A benchtop vacuum pump's motor blows its cooling air out through the top of the hood, and people work right beside it. This part must let that air out while keeping a 12 mm finger off the fan. Take the centre of the hood's round hole, on the hood's top face, as datum. The hole is 129.6 mm across in a 2.8 mm roof. Under the roof, four bosses for 3.5 mm screws end 14.3 mm below the datum, on a 144 mm circle at 45°. The motor, 110 mm across, rises 17 mm above the datum; the 84 mm fan is sunk in its end, with its top 8.5 mm above the datum. There are 98 mm of free height. Mains wiring lies below, so the part mustn't feed a fire. We need 5,000 a year.

Fingers have to stay out while air gets out, so the guard is a cage with no opening wider than 9.5 mm. Its top stands 34 mm above the hood, which puts the fan 25.5 mm below the outer face, out of reach of a fingertip that pokes in. Thirty-two bars run down the side and over the shoulder. Nearer the middle, rings with gaps of 7.8 to 9.4 mm need only four ribs. It is injection moulded in flame-retardant ABS V0 because of the wiring below. Every opening runs along the axis and is drafted, so it needs no side slides. The side is 2.8 mm thick and the top 4.2 mm. The body passes up through the hood's hole with 0.3 mm of play a side, and four ears lie under the bosses. Their screws go in from below, so nobody can take the guard off without first removing the hood.

The model, in CadQuery:

```python
"""Fan guard."""

import math
import cadquery as cq

DRAFT = 1
HOOD_WALL = 2.8
GUARD_R, GUARD_H, GUARD_HUB, GUARD_RIBS, GUARD_RINGS, GUARD_BAR, GUARD_RING = 64.5, 34, 9, 32, (20, 31, 42, 53), 2.6, 3.2
GUARD_EAR_R, BOSS_H, GUARD_TOP = 72, 11.5, 4.2
CLEAR = 4


def tan(degrees):
    return math.tan(math.radians(degrees))


def polar(radius, degrees, centre=(0, 0)):
    return centre[0] + radius * math.cos(math.radians(degrees)), centre[1] + radius * math.sin(math.radians(degrees))


GUARD_SCREWS = [polar(GUARD_EAR_R, 45 + 90 * k) for k in range(4)]


def rib(length, angle, height, width):
    """A drafted rib from the axis outwards, with its root at z = 0."""
    return (
        cq.Workplane("XY")
        .center(length / 2, 0)
        .rect(length, width)
        .extrude(height, taper=0.7)
        .rotate((0, 0, 0), (0, 0, 1), angle)
    )


def guard_dome(inset=0, top=0):
    foot, shoulder = -HOOD_WALL - BOSS_H - 2.5, GUARD_H - 3 - top
    r = GUARD_R - inset
    outline = (
        cq.Sketch()
        .polygon([
            (0, foot),
            (r - foot * tan(DRAFT), foot),
            (r, 0),
            (r - shoulder * tan(3), shoulder),
            (GUARD_HUB - 2, GUARD_H - top),
            (0, GUARD_H - top),
            (0, foot),
        ])
        .vertices(">>Y[-2]")
        .fillet(12 - inset)
    )
    return cq.Workplane("XZ").placeSketch(outline).revolve(360, (0, 0, 0), (0, 1, 0))


def guard_gap(r0, r1, angle):
    """The drafted opening between two rings and two ribs."""
    gap = (
        cq.Workplane("XZ")
        .polyline([(r0 + 0.5, 0), (r1 - 0.5, 0), (r1, GUARD_H + 1), (r0, GUARD_H + 1)])
        .close()
        .revolve(angle, (0, 0, 0), (0, 1, 0))
    )
    for a in (0, angle):
        gap = gap.cut(rib(r1 + 2, a, GUARD_H + 2, GUARD_BAR + 1))
    return gap


# ears under the hood's top
ears = (
    cq.Workplane("XY", origin=(0, 0, -HOOD_WALL - BOSS_H))
    .polarArray(GUARD_EAR_R - 5, 45, 360, 4)
    .slot2D(20, 10)
    .pushPoints(GUARD_SCREWS)
    .circle(CLEAR / 2)
    .extrude(-2.5)
)

guard = guard_dome().union(ears).cut(guard_dome(HOOD_WALL, GUARD_TOP))

edges, windows = [GUARD_HUB - GUARD_RING / 2, *GUARD_RINGS, GUARD_R + 3], cq.Workplane("XY")
for r0, r1 in zip(edges, edges[1:]):
    count = GUARD_RIBS if r0 >= GUARD_RINGS[2] else 4
    gap = guard_gap(r0 + GUARD_RING / 2, r1 - GUARD_RING / 2, 360 / count)
    for k in range(count):
        windows.add(gap.rotate((0, 0, 0), (0, 0, 1), k * 360 / count))

result = guard.cut(windows)
```
